Two of these hold the lower part of a robot's removable plastic back, which carries the emergency stop, at a fixed distance from the steel frame.

Datum: the rear face of a 4 mm steel strap, with a 5.5 mm hole for each post. The back's inner face is parallel to it, 85 mm away. The back is 3 mm thick and has 6.6 mm holes in line with the strap's. Each post takes two M5 × 12 screws, one at each end.

Hitting the stop button pushes the posts lengthwise; handling can load one end sideways with 30 N. The back comes off for every service. 300 a year.

The distance between strap and back sets the length: 85 mm, with both ends square so that the back sits flat. Everything else can stay simple. I part it off from 12 mm round 6061 aluminium bar on a lathe, leaving the outside as it comes.

Each end has an M5 thread 12 mm deep. The screw enters 8 mm through the strap and 9 mm through the back, so it never bottoms. Metal threads also stand the back's repeated removal.

Sideways, 30 N at 85 mm makes 2.6 N m. On the 12 mm section, less its thread, that is about 15 MPa. The 12 mm end also gives the plastic a seat well wider than its 6.6 mm hole. Half-millimetre chamfers take off the burrs.

The model, in FreeCAD:

```python
"""Lower back post."""

import FreeCAD as App
import Part
from FreeCAD import Vector

SHELL = 3
BACK_Y = 112  # the flat that carries the controls
PLATE = 4
COLUMN = 40
TORSO_POST_D = 12

TAP_DRILL = {4: 3.3, 5: 4.2, 6: 5, 8: 6.8}


def tapped_end(thread, depth):
    """A blind tapped hole from z = 0 upward, with its drill's cone."""
    core = TAP_DRILL[thread] / 2
    hole = Part.makeCylinder(thread / 2, depth)
    drill = Part.makeCylinder(core, 3, Vector(0, 0, depth))
    tip = Part.makeCone(core, 0, 0.6 * core, Vector(0, 0, depth + 3))
    return hole.multiFuse([drill, tip]).removeSplitter()


def stay(diameter, length, thread, depth):
    """A bar that is tapped at both ends."""
    bar = Part.makeCylinder(diameter / 2, length)
    bar = bar.makeChamfer(0.5, [e for e in bar.Edges if isinstance(e.Curve, Part.Circle)])
    end = tapped_end(thread, depth)
    return bar.cut(end).cut(end.mirror(Vector(0, 0, length / 2), Vector(0, 0, 1)))


LOWER_BACK_POST = (TORSO_POST_D, BACK_Y - SHELL - COLUMN / 2 - PLATE, 5, 12)

result = stay(*LOWER_BACK_POST)
Part.show(result)
```
